A low mobile robot lifts 600 kg on knee linkages. This rib stiffens the left of its 5 mm steel floor plate, to which it is welded, and holds the outer ends of two linkage pins.

Datum: x from the robot's middle, positive to the tail; z from the plate's top.
- Pins of 19.95 mm at x = -130 and 130, z = 19. Each brings up to 5 kN, shared with a second cheek.
- Front caster mount alongside, from x = -362 to -278.
- A cross beam, 40 wide and 25 high, centred on x = 198; the rib must tie into it.
- An 80 mm square motor, its corners notched by 13.8 mm, crosses above at x = -228, its underside at z = 20.
- Bending moment up to 200 N m at x = -190 and 290 N m at x = -130.
- The pins must line up with the opposite cheeks after welding.
- 500 a year.

The rib has to be deep for bending, yet pass under a motor that leaves only 20 mm. I cut it from 8 mm S355 by laser, 560 mm long and 37 mm high, with a dip to 18.5 mm under the motor. That clears it by 1.5 mm.

The dip is the weak section. With 60 mm of floor plate working with it, its modulus is about 1,080 mm³, so 200 N m gives some 185 MPa, about half of yield. The dip's corners have 14 mm radii to lead the stress round. At the front pin the full height, less the pin's hole, brings it down to about 140 MPa.

At the tail the rib butts against the cross beam and laps 20 mm over its top, so the weld runs on two faces. The 20 mm pin holes are reamed in the welded frame, because welding would pull finished holes out of line.

The part in CadQuery (millimetres):

```python
"""Left spine, lying flat: x runs as in the brief, y is the height above the floor, with the floor plate's top at y = 25, and z is the thickness."""

import cadquery as cq

FLOOR_Z, FLOOR_T, RIB_T, RIB_TOP = 20, 5, 8, 62
BEAM_X = 198
BEAM_W = 40
BEAM_H = 25
BED = FLOOR_Z + FLOOR_T
BEAM_TOP = BED + BEAM_H
CASTER_X = 320
CASTER_PLATE = 84
PIVOT_X = 130
LOW_Z = 44
PIN_D = 20
CRANK = (-228, 85)
SIDES = (-1, 1)


def over_beam(end):
    """The lower edge of a plate that butts against the cross beam and laps over it."""
    return [(BEAM_X - BEAM_W / 2, BED), (BEAM_X - BEAM_W / 2, BEAM_TOP), (end, BEAM_TOP)]


dip = [(CRANK[0] + u, z) for u, z in ((56, RIB_TOP), (38, 43.5), (-38, 43.5), (-56, RIB_TOP))]
nose = -CASTER_X - CASTER_PLATE / 2

result = (
    cq.Workplane("XY")
    .polyline([(nose, BED), *over_beam(BEAM_X), (BEAM_X, RIB_TOP), *dip, (nose, RIB_TOP)])
    .close()
    .pushPoints([(s * PIVOT_X, LOW_Z) for s in SIDES])
    .circle(PIN_D / 2)
    .extrude(RIB_T)
    # top corners at the beam and at the nose
    .edges("|Z").edges(">X").edges(">Y").fillet(8)
    .edges("|Z").edges("<X").edges(">Y").fillet(10)
    # the four corners of the dip under the crank
    .edges("|Z").filter(lambda e: abs(e.Center().x - CRANK[0]) < 60).fillet(14)
)
```
